Context: small shafts in a robot's wrist run in pairs of ball bearings. A gap remains between the outer bearing and the gear beside it, and what fills it also sets the shaft's end play.

- Shaft: 20 mm, ground
- Bearing: 20 × 42 × 12; the shoulder of its inner ring is about 27 mm across, and a seal lies outside it
- Gear hub: 34 mm across, 6 mm from the bearing, nominally, and held by a circlip on its far side
- End play wanted: 0.1 mm, whatever the tolerances of the parts around it
- It turns with the shaft, at up to 2,530 rpm
- Three per wrist: 180 a year

The end play is the sum of many lengths, so it is cheapest to correct it in the simplest part. This is a plain ring of C45, turned from bar and faced at assembly until the shaft has 0.1 mm of play. It is turned 7 mm long, so that there is always something to face off. At the nominal 6 mm it would be too short wherever the gap comes out over 6.1 mm, and the two bearings alone, which may be 0.24 mm narrower than nominal, can take it to 6.24 mm.

The outside is 26 mm. It has to press on the bearing's inner ring alone, whose shoulder ends at about 27 mm; a ring as wide as the gear's hub would rub on the seal. The 20.1 mm bore slides over the ground shaft without marking it, and still keeps the ring central enough at speed.

C45 resists being dented between bearing and hub better than mild steel, and a dent would change the play. The edges have 0.5 mm chamfers, so a burr can't hold the ring off either face; the end that is faced at assembly gets its chamfers again.

The model, in CadQuery:

```python
"""Gear spacer."""

import cadquery as cq

WRIST_GEARS = {"face": 15, "x": 142, "hub": (34, 27)}
CARTRIDGE = {"far": 112}
BEARINGS = {"6004": (20, 42, 12)}

GEAR_END = WRIST_GEARS["x"] + WRIST_GEARS["face"]
HUB_START = GEAR_END - WRIST_GEARS["hub"][1]

outer, inner, edge = 26, 20.1, 0.5
start = CARTRIDGE["far"] + BEARINGS["6004"][2]
end = HUB_START + 1  # turned 1 longer than the gap, and faced to leave the shaft 0.1 of end play

result = (
    cq.Workplane("XY", origin=(0, 0, start))
    .circle(outer / 2)
    .circle(inner / 2)
    .extrude(end - start)
    .faces("|Z")
    .edges()
    .chamfer(edge)
)
```
